In a car CD player one driven roller draws the disc in and pushes it out again.

- The disc is 120 mm across, 1.2 mm thick and 16 g. Its recorded side faces down, onto the roller.
- The disc is held from above by smooth acetal ribs. A sprung arm lifts the roller against it with about 3.5 N in all.
- Shaft: 3 mm stainless steel. A gear sits on it from 52 mm right of the middle.
- A motor lies under the roller's right half, its top 6.1 mm below the shaft's axis.
- Speed about 130 rpm, both ways. The disc must run straight and without slipping.
- Touch as little of the recorded side as possible.
- -20 to 85 °C; 60,000 a year.

Grip on a smooth disc asks for soft rubber, and silicone stays soft over the whole temperature range. It is pressed in a mould directly round the shaft, so it needs no separate hub.

The roller is 96 mm long and waisted: 11 mm in diameter at the ends and 9.4 mm in the middle. A flat disc therefore rests on two spots, one on each side, which keeps it straight. Early and late in the feed these spots are on the disc's rim. When the disc's middle is near the roller, they are the roller's ends, 48 mm off the centre line. Those do touch the recorded side, so the end edges are rounded by 0.6 mm.

At an assumed friction of 0.5 the roller pulls with 3.5 x 0.5 = 1.8 N. The ribs drag with about 3.5 x 0.2 = 0.7 N. The ends stay 0.6 mm above the motor and 4 mm short of the gear.

CAD program (CadQuery, mm):

```python
"""Roller."""

import cadquery as cq

PIN = 3
ROLLER_D = (9.4, 11)

waist, end = (d / 2 for d in ROLLER_D)

result = (
    cq.Workplane("XZ")
    .polyline([(PIN / 2, -48), (end, -48), (waist, 0), (end, 48), (PIN / 2, 48)])  # waisted, so that it touches the disc at two spots only
    .close()
    .revolve(360, (0, 0, 0), (0, 1, 0))
    .edges(cq.selectors.RadiusNthSelector(-1))  # the outer rims of both ends
    .fillet(0.6)
)
```
